In a robot vacuum's bin, the blower's outlet faces a flat on the inside of the bin wall. Without a seal there, exhaust air would leak back into the fan's room and go round again.

- The outlet's face is 43 by 20 mm, with an opening of 37 by 14 mm.
- The flat is 43 mm wide, and past its ends the wall curves in toward the blower. In it are exhaust slots that together span 36 by 15.6 mm, centred on the outlet.
- The gap between face and flat is 2.1 mm at one long edge and 2.3 mm at the other.
- The blower stands on rubber, held by two screws, and vibrates. The seal must not pass the vibration on to the wall or push the blower off its seat.
- One is needed in each of 100,000 robots a year, fitted to the blower before it is lowered into the bin.

Soft foam fills a tapering gap and carries little vibration, so I cut a plain frame from 3.2 mm polyurethane sheet on a steel-rule die. In the gap it is squeezed by 0.9 to 1.1 mm, about a third.

The inside matches the blower's opening, 37 by 14 mm, so nothing stands in the air stream. The outside is 46 by 23 mm, 1.5 mm beyond the outlet's face all round. The slots are taller than the opening and reach 0.8 mm under the foam at top and bottom. The outlet's face presses on 3 mm of foam there, so 2.2 mm is left to seal.

The outlet's face presses on 43 × 20 − 37 × 14 = 342 mm² of foam. At about 5 kPa that is 1.7 N. This is more than the blower weighs, but its two screws hold it easily. The frame is glued to the outlet, so it goes into the bin with the blower.

On the way down the foam is 0.9 mm too thick for the gap, and its edge can catch on the step where the flat begins and roll up. So lower the blower with a strip of thin plastic film between foam and wall, and draw the film out once the screws are in.

CAD program (FreeCAD, mm):

```python
"""Fan seal."""

import FreeCAD as App
import Part
from FreeCAD import Vector

FAN_OUTLET = (40, 20)


def oblong(w, h, r, thickness):
    """A block centred on the origin, with its upright edges rounded."""
    block = Part.makeBox(w, h, thickness, Vector(-w / 2, -h / 2, 0))
    upright = [e for e in block.Edges if e.BoundBox.ZLength > thickness / 2]
    return block.makeFillet(r, upright)


def frame(outer, inner, thickness):
    return oblong(*outer, thickness).cut(oblong(*inner, thickness))


FOAM_T = 3.2

w, h = FAN_OUTLET

result = frame((w + 6, h + 3, 2), (w - 3, h - 6, 1), FOAM_T)
Part.show(result)
```
